This piece receives the type 2 plug (IEC 62196-2) of a single-phase 230 V, 32 A car charger, outdoors at -25 to +40 °C, and bears 100 N of push or pull and 2 kg of hanging plug and cable. From the socket's axis and the outer face of a 2 mm panel, its rim stands 6 mm out through a 59 mm opening with a flat 22.5 mm up; 3.5 mm tapping screws come through the panel on a 53 mm square; five contacts, with 11 or 6.5 mm terminals, stop 32.7 mm in; their retaining plate, which shrouds the live terminals up to the body and the pilots' for 6.5 mm, screws on 47 mm in, on 38 x 28 mm; a 4 mm lock pin enters from above, 18 mm in, its drive screwed on 15 mm to each side, 31 mm up and 14 mm in; and a hose of 6 mm bore takes rainwater away. Pilots need 5.5 mm clearance and 8 mm creepage from mains, lights leave a 96 mm circle, and 3,000 are made yearly.

The standard fixes the well, 51.8 mm across and 35.5 mm deep, and the tubes in it. What remains is to hold the contacts, drain the rain and pass the plug's forces to the panel.

I mould it in one piece from glass-filled nylon, stiff enough for the screws and V0 because it carries live parts. Barrel, floor and flange are about 3 mm thick. A 70 mm square flange lies behind the panel, and ribs run from the barrel to its four screw bosses, which share a straight push of 100 N at 25 N each.

The drain hole lies 23.5 mm below the axis, almost against the well's wall, so little water stays. The well's draft falls 0.4 mm toward the mouth, so rain runs out over the rim first; where a shut cover dams it, the hole takes all but a puddle 0.9 mm deep. Its spigot is 7 mm across and stretches the 6 mm hose. The lock pin's 4.3 mm guide goes straight through the flat wall, so pin and well can't be misaligned by assembly.

The tubes for L2 and L3 are blind, as one phase needs no contacts there. A wall 7.5 mm long round each pilot's terminal lengthens the path from the live ones.

CAD program (CadQuery, mm):

```python
"""Socket body. z = 0 is the panel's outer face, on the socket's axis; z points out of the panel and y up."""

from math import atan2, degrees, hypot, radians, sqrt, tan
import cadquery as cq

ROOT_R = 0.75
DRAFT = 0.6
SHEET = 2  # thickness of the panel before the flange
WELL_D, WELL_FLAT, WELL_DEPTH, TUBE_DROP = 51.8, 18.9, 35.5, 8
POWER_TUBE_D, PILOT_TUBE_D, POWER_PIN_D, PILOT_PIN_D = 13.8, 9.3, 6, 3
POLES = {"PE": (0, 0), "L1": (-16, 0), "N": (16, 0), "L2": (-8, -13.9), "L3": (8, -13.9), "CP": (8, 11.2), "PP": (-8, 11.2)}  # PP lies on the side of L1
LIP = {"PE": 2.5, "L1": 6.5, "N": 6.5, "CP": 12, "PP": 12}  # before each sleeve: earth makes first, the pilot last
SOCKET_WALL, RIM_Z = 3, 6
FLOOR_Z = RIM_Z - WELL_DEPTH
BACK_Z = FLOOR_Z - SOCKET_WALL
TUBE_Z = RIM_Z - TUBE_DROP
FLANGE_Z = -SHEET - SOCKET_WALL
SOCKET_FLANGE, SOCKET_SCREW_PITCH, SOCKET_BOSS_Z = 70, (53, 53), -14
BOSS_D, PILOT_HOLE_D = 7.4, 2.9  # for thread-forming screws of 3.5
RETAINER_Z = -47
RETAINER_SCREW_PITCH = (38, 28)
RIB_T, SOCKET_BLEND, LOW_SHROUD_H = 1.6, 0.6, 6.5
TERMINAL_D, LAND_D, FINGER_D, SHROUD_D = {6: 11, 3: 6.5}, {6: 9.8, 3: 5}, {6: 8, 3: 4.4}, {6: 14.4, 3: 9.5}
O_RING_Z = -30
CONTACT_PLAY = 0.2
BARRIER_Z = RETAINER_Z + LOW_SHROUD_H + 0.5  # a wall of the body round each pilot laps the live shrouds, for 5.5 of clearance and 8 of creepage at least
DRAIN, DRAIN_D, DRAIN_BORE, DRAIN_Z, DRAIN_LEAD_IN = (0, -23.5), 7, 3.4, -44, 2  # the spigot stretches a hose of bore 6
LOCK_DEPTH = 18
LOCK_GUIDE_D = 4.3
TRAY_EARS = [(-15, 31), (15, 31)]


def corners(pitch, at=(0, 0)):
    return [(at[0] + i * pitch[0] / 2, at[1] + k * pitch[1] / 2) for k in (-1, 1) for i in (-1, 1)]


def lean(length):
    """How far a drafted wall of that length leans."""
    return abs(length) * tan(radians(DRAFT))


def cone(point, r0, r1, z0, z1):
    """An upright cone: radius r0 at z0, r1 at z1."""
    return cq.Solid.makeCone(r0, r1, abs(z1 - z0), cq.Vector(*point, z0), cq.Vector(0, 0, 1 if z1 > z0 else -1))


def pegs(points, d, root, tip):
    """Drafted round pegs, for bosses and cored holes: d across at z = tip, wider at z = root."""
    return cq.Workplane("XY").newObject([cone(point, d / 2 + lean(tip - root), d / 2, root, tip) for point in points])


def rib(start, end, t, root, tip):
    """A drafted rib between two points: t thick at z = tip, thicker at z = root."""
    dx, dy = end[0] - start[0], end[1] - start[1]
    length, slope = hypot(dx, dy), 2 * lean(tip - root)
    return (
        cq.Workplane("XY", origin=(start[0] + dx / 2, start[1] + dy / 2, root))
        .transformed(rotate=(0, 0, degrees(atan2(dy, dx))))
        .rect(length, t + slope)
        .workplane(offset=tip - root)
        .rect(length - slope, t)
        .loft(ruled=True)
    )


def edges_at(shape, z):
    """Its edges that lie level at that height, within the flange's outline."""
    reach = SOCKET_FLANGE / 2 - 1
    return shape.edges(cq.selectors.BoxSelector((-reach, -reach, z - 0.1), (reach, reach, z + 0.1), boundingbox=True))


def flatted(d, flat, z=0):
    """A circle with a flat at y = flat, at height z."""
    x = sqrt((d / 2) ** 2 - flat**2)
    return cq.Workplane("XY", origin=(0, 0, z)).moveTo(x, flat).threePointArc((0, -d / 2), (-x, flat)).close()


def barrel(grow, root, tip):
    """The well's outline, grown by grow at z = root, and drafted narrower toward z = tip."""
    outlines = [flatted(WELL_D + 2 * g, WELL_FLAT + g, z).val() for g, z in ((grow, root), (grow - lean(tip - root), tip))]
    return cq.Workplane(obj=cq.Solid.makeLoft(outlines, True))


def pin_of(name):
    return POWER_PIN_D if name in ("PE", "N", "L1", "L2", "L3") else PILOT_PIN_D


screws, stems = corners(SOCKET_SCREW_PITCH), corners(RETAINER_SCREW_PITCH)
body = (
    cq.Workplane("XY", origin=(0, 0, FLANGE_Z))
    .rect(SOCKET_FLANGE, SOCKET_FLANGE)
    .extrude(SOCKET_WALL)
    .edges("|Z")
    .fillet(8.5)
    .union(barrel(SOCKET_WALL + 0.2, FLANGE_Z, BACK_Z))
    .union(pegs(screws, BOSS_D, FLANGE_Z, SOCKET_BOSS_Z))
)
body = edges_at(body, FLANGE_Z).fillet(ROOT_R)
for x, y in screws:  # ribs lead the cable's pull from the barrel to the screws
    body = body.union(rib((x / 2, y / 2), (x, y), RIB_T, FLANGE_Z, SOCKET_BOSS_Z + 1))
body = body.union(barrel(SOCKET_WALL + 0.2, -SHEET, RIM_Z))
body = body.cut(barrel(lean(WELL_DEPTH) / 2, RIM_Z, FLOOR_Z))  # the type 2 well
for name, point in POLES.items():
    tube_d = POWER_TUBE_D if pin_of(name) == POWER_PIN_D else PILOT_TUBE_D
    body = body.union(pegs([point], tube_d - lean(TUBE_Z - FLOOR_Z), FLOOR_Z, TUBE_Z))
body = edges_at(body, FLOOR_Z).fillet(SOCKET_BLEND)

for name, point in POLES.items():
    pin = pin_of(name)
    if name in LIP:
        lip = TUBE_Z - LIP[name]
        if pin == PILOT_PIN_D:  # the barrier against L1 and N
            body = body.union(pegs([point], SHROUD_D[pin], BACK_Z, BARRIER_Z))
            body = body.cut(pegs([point], TERMINAL_D[pin] + 0.3, BARRIER_Z, BACK_Z))
        body = body.cut(pegs([point], LAND_D[pin] + CONTACT_PLAY - 2 * lean(lip - O_RING_Z), BACK_Z, lip))
        body = body.cut(pegs([point], pin + 0.6, TUBE_Z, lip))
        # lead-ins for the pin and for the O-ring
        body = body.cut(cone(point, pin / 2, pin / 2 + 1.2, TUBE_Z - 1.2, TUBE_Z))
        body = body.cut(cone(point, LAND_D[pin] / 2 + 0.4, LAND_D[pin] / 2, BACK_Z, BACK_Z + 1.1))
    else:  # L2 and L3 are blind on a single phase
        body = body.cut(pegs([point], FINGER_D[pin], TUBE_Z, FLOOR_Z))

body = (
    body.union(pegs(TRAY_EARS, BOSS_D, FLANGE_Z, SOCKET_BOSS_Z))
    .cut(pegs(screws, PILOT_HOLE_D - 0.1, -SHEET, SOCKET_BOSS_Z + 2))
    .cut(pegs(TRAY_EARS, PILOT_HOLE_D - 0.1, SOCKET_BOSS_Z, FLANGE_Z))
    .union(pegs(stems, BOSS_D, BACK_Z, RETAINER_Z))
    .union(rib(*stems[:2], RIB_T, BACK_Z, BACK_Z - 4))
    .cut(pegs(stems, PILOT_HOLE_D - 0.2, RETAINER_Z, BACK_Z))
    .union(pegs([DRAIN], DRAIN_D, BACK_Z, DRAIN_Z + DRAIN_LEAD_IN))
    .union(cone(DRAIN, DRAIN_D / 2 - 0.7, DRAIN_D / 2, DRAIN_Z, DRAIN_Z + DRAIN_LEAD_IN))
    .cut(pegs([DRAIN], DRAIN_BORE, FLOOR_Z + SOCKET_BLEND, DRAIN_Z))
)
lock_guide = cq.Workplane("XZ", origin=(0, WELL_FLAT - 1, -LOCK_DEPTH)).circle(LOCK_GUIDE_D / 2).extrude(-2 * SOCKET_WALL)
body = body.cut(lock_guide)  # guides the lock pin

result = body
```
